Cover the top of a robot's upright housing, and the air valve and cable chain's end behind it. It carries no load but is in full view; 300 a year.

Datum: middle of the housing's top rear edge.

- Housing: 100 wide, 72 to the front. M3 threads in its top at ±47, 5 and 66 forward.
- Front cover: 76 wide, inner face 70 forward. Its two M3 screws, ±19.5 and 39 down, need threads behind it. The motor inside reaches 65 forward.
- Chain: enters from the right, 38 wide, centred 71 behind, top 3 below the datum. Its lower run comes up to 93 below.
- Air valve: from 20 left to 36 right, 50 to 84 behind, 24 to 47 down.
- Leads and tubes leave to the left through a grommet for a 26 mm hole, 30 behind and 50 down. One lead carries 220 V to the heaters, so the hood must be earthed; the housing is.

One piece of sheet can close the top and wrap the space behind it. Aluminium 5052, 2 mm thick, bends tightly without cracking and anodises to match a housing. It is laser-cut, bent on four sides and tumbled.

The top is 100 mm wide over the housing and 90 mm behind it. Left, right and rear walls hang 82 mm from the outer top, so they end 13 mm above the chain's lower run. The rear wall's outer face is 103 mm back, which leaves 11 mm behind the chain. The right wall stops 4 mm before the chain's edge and leaves the rest open for it to enter.

At the front a 70 mm wide lip bends down just behind the front cover. Two pressed-in M3 nuts in it take the cover's upper screws, since 2 mm sheet gives too little thread. Four screws into the housing's top hold the hood and earth it. Anodising insulates, so it is kept off under their heads and in the housing's threads. The left wall has the grommet's hole.

The part in FreeCAD (millimetres):

```python
"""Z hood. Closes the housing's top and covers the solenoid valve and the chain's end behind it."""

import math
import FreeCAD as App
import Part
from FreeCAD import Vector


def grid(us, vs):
    return [(u, v) for u in us for v in vs]


def pair(half):
    return (-half, half)


THICK_SHEET = 2
CLINCH_HOLE = 4.2  # self-clinching nut M3
CABLE_WAY_D = 24
WEB_Y = 210  # the X rails' seat
X_CHAIN_W = 38
X_CHAIN_Y = 243
CARRIAGE_FACE = 38
Z_W, Z_L, Z_DEPTH, Z_WALL, Z_BACK, Z_COVER_W = 100, 332, 64, 6, 8, 76
Z_SEAT_Y = WEB_Y - CARRIAGE_FACE - Z_BACK
Z_COVER_SCREW_X, Z_COVER_SCREW_YS = 19.5, (5, 293)
Z_PORTS = grid(pair((Z_W - Z_WALL) / 2), (-3, 58))
HOOD_W, HOOD_BACK, HOOD_H, HOOD_WAY = 90, 103, 82, (30, -50)  # behind the housing
WAYS = {
    "+X": Vector(1, 0, 0), "-X": Vector(-1, 0, 0),
    "+Y": Vector(0, 1, 0), "-Y": Vector(0, -1, 0),
    "+Z": Vector(0, 0, 1), "-Z": Vector(0, 0, -1),
}


def slab(xs, ys, zs):
    """A block between these limits."""
    return Part.makeBox(xs[1] - xs[0], ys[1] - ys[0], zs[1] - zs[0], Vector(xs[0], ys[0], zs[0]))


def drilled(face, points, d, depth):
    """Drills that go into a face from these points on it."""
    return [Part.makeCylinder(d / 2, depth, Vector(*p), WAYS[face] * -1) for p in points]


def flange(corner, along, toward, width, height, t):
    """A square bend and its leg. corner: the middle of the outside corner; along: the way the sheet runs into it; toward: the way the leg points."""
    x, y = WAYS[along], WAYS[toward]
    across = x.cross(y)
    start = Vector(*corner) - across * (width / 2)

    def at(u, v):
        return start + x * u + y * v

    k = math.sqrt(0.5)
    section = Part.Wire([
        Part.Arc(at(-2 * t, 0), at(-2 * t + 2 * t * k, 2 * t - 2 * t * k), at(0, 2 * t)).toShape(),
        Part.LineSegment(at(0, 2 * t), at(0, height)).toShape(),
        Part.LineSegment(at(0, height), at(-t, height)).toShape(),
        Part.LineSegment(at(-t, height), at(-t, 2 * t)).toShape(),
        Part.Arc(at(-t, 2 * t), at(-2 * t + t * k, 2 * t - t * k), at(-2 * t, t)).toShape(),
        Part.LineSegment(at(-2 * t, t), at(-2 * t, 0)).toShape(),
    ])
    return Part.Face(section).extrude(across * width)


t, front, rear = THICK_SHEET, -Z_BACK - Z_DEPTH, HOOD_BACK - 2 * THICK_SHEET
gate = X_CHAIN_Y - X_CHAIN_W / 2 - 4 - Z_SEAT_Y - Z_BACK

hood = slab(pair(Z_W / 2), (front, 0), (0, t))
hood = hood.cut(slab(pair(Z_COVER_W / 2 + 0.5), (front, front + 3 * t), (0, t)))
hood = hood.multiFuse([
    slab(pair(HOOD_W / 2 - 2 * t), (0, rear), (0, t)),
    flange((0, front + t, t), "-Y", "-Z", Z_COVER_W - 6, 48, t),
    flange((0, HOOD_BACK, t), "+Y", "-Z", HOOD_W - 4 * t, HOOD_H, t),
    flange((-HOOD_W / 2, rear / 2 - 1, t), "-X", "-Z", rear - 4, HOOD_H, t),
    flange((HOOD_W / 2, (gate + 1) / 2, t), "+X", "-Z", gate - 1, HOOD_H, t),
]).removeSplitter()

holes = drilled("+Z", [(x, -Z_BACK - h, t) for x, h in Z_PORTS], 3.2, t)
holes += drilled("-Y", [(x, front + t, Z_COVER_SCREW_YS[1] - Z_L) for x in pair(Z_COVER_SCREW_X)], CLINCH_HOLE, t)
holes += drilled("-X", [(-HOOD_W / 2, *HOOD_WAY)], CABLE_WAY_D + 2, t)
hood = hood.cut(holes)

result = hood
Part.show(result)
```
